A laboratory reactor's upright steel tube, 55 mm outside, is clamped at one height, and 60 mm lower it lies in a half-round saddle that only has to guide it. We need the piece that closes this lower saddle from the front and lets the tube slide lengthwise as it warms. Taking the tube's axis as datum and y toward the back, the saddle's flat face is at y = +1 mm, 90 mm wide and 24 mm high, with M6 holes tapped 16 mm deep at x = ±36 mm. A shove at the top of the reactor can press the tube forward against the piece with 2.3 kN. It works in a dry laboratory, and 20 are needed a year.

The piece must hold the tube against 2.3 kN yet never grip it. So it seats metal to metal on the saddle's face, and its bore is 55.4 mm, which leaves 0.2 mm round the tube's front half however hard the screws are tightened.

It is milled from 6061 plate, 90 x 24 mm like the saddle, and reaches 36 mm in front of the axis. That leaves 8.3 mm behind the bore. Taken as a simple beam over the 72 mm between screws, 2.3 kN gives 41 N m and about 150 MPa, against some 240 MPa for the alloy; the seated ends make it stiffer than that.

The M6 x 30 screws sit in 11 mm counterbores, 21 mm deep. Their heads are sunk, and 14 mm of thread engages the saddle. The holes pass the bore with 5 mm of metal between. The front corners are broken by 2 mm for the hands.

CAD program (FreeCAD, mm):

```python
"""Guide cap. Seats on the saddle and lets the warm tube slide."""

import math

import FreeCAD as App
import Part
from FreeCAD import Vector

KF50_TUBE = 55
SADDLE_W = 90
SADDLE_T = 24
SADDLE_GAP = 2
SADDLE_HOLE, SADDLE_SINK = 6.6, 11
CAP_DEPTH, CAP_CORNER, GUIDE_PLAY = 36, 2, 0.4
CAP_SCREW_X = 36
CAP_SEAT = 15
GUIDE_CAP_FACE_Y = SADDLE_GAP / 2
GUIDE_CAP_BORE = KF50_TUBE + GUIDE_PLAY


def cap_plan(face_y, bore, z):
    x = SADDLE_W / 2
    r = bore / 2
    mouth = math.sqrt(r**2 - face_y**2)
    outline = Part.makePolygon([
        Vector(-mouth, face_y, z),
        Vector(-x, face_y, z),
        Vector(-x, -CAP_DEPTH + CAP_CORNER, z),
        Vector(-x + CAP_CORNER, -CAP_DEPTH, z),
        Vector(x - CAP_CORNER, -CAP_DEPTH, z),
        Vector(x, -CAP_DEPTH + CAP_CORNER, z),
        Vector(x, face_y, z),
        Vector(mouth, face_y, z),
    ])
    saddle = Part.Arc(Vector(mouth, face_y, z), Vector(0, -r, z), Vector(-mouth, face_y, z))
    return Part.Face(Part.Wire(outline.Edges + [saddle.toShape()]))


cap = cap_plan(GUIDE_CAP_FACE_Y, GUIDE_CAP_BORE, -SADDLE_T / 2).extrude(Vector(0, 0, SADDLE_T))

for x in (-CAP_SCREW_X, CAP_SCREW_X):
    base = Vector(x, -CAP_DEPTH - 1, 0)
    hole = Part.makeCylinder(SADDLE_HOLE / 2, CAP_DEPTH + GUIDE_CAP_FACE_Y + 2, base, Vector(0, 1, 0))
    sink = Part.makeCylinder(SADDLE_SINK / 2, CAP_DEPTH - CAP_SEAT + 1, base, Vector(0, 1, 0))
    cap = cap.cut(hole).cut(sink)

result = cap
Part.show(result)
```
